The legs of a small steel stand are 40 mm square tubes with 2 mm walls and 4 mm corners, open at the bottom. Each needs an end that takes an M16 levelling stud, which runs up into the tube and is locked by a nut from below. The stand carries a vibrating feeder; with its load it weighs about 58 kg, and on an uneven floor two legs may carry it all, 285 N each. Nothing may stick out past the tube, where feet and trolleys pass. At four to a stand, 160 are made a year.

I close the tube with a plate of its own outline, 40 × 40 mm with 4 mm corners. It sits flush, and a weld around the edge joins it to the leg.

The M16 thread goes through the middle and leaves 12 mm of steel on each side. The plate is 12 mm thick, three quarters of the thread's diameter. That is ample for 285 N, and the length also steadies the stud against rocking before the nut locks it.

S235 welds readily to the leg. The outline is cut by laser, the hole drilled and tapped, and the plate tumbled to take off the burrs. It is painted together with the welded stand, with the thread masked.

CAD program (OpenSCAD, mm):

```openscad
// Stand foot.

$fn = 96;

TUBE = 40;
TUBE_R = 4;
FOOT_T = 12;
HOLE_D = 16;
eps = 0.01;

module rounded_square(size, r) {
    offset(r = r)
        square(size - 2 * r, center = true);
}

// Holes that go right through the work at each place.
module drill(d, depth, places) {
    for (p = places)
        translate([p[0], p[1], -eps])
            cylinder(d = d, h = depth + 2 * eps);
}

module stand_foot() {
    difference() {
        linear_extrude(height = FOOT_T)
            rounded_square(TUBE, TUBE_R);
        drill(HOLE_D, FOOT_T, [[0, 0]]);
    }
}

stand_foot();
```
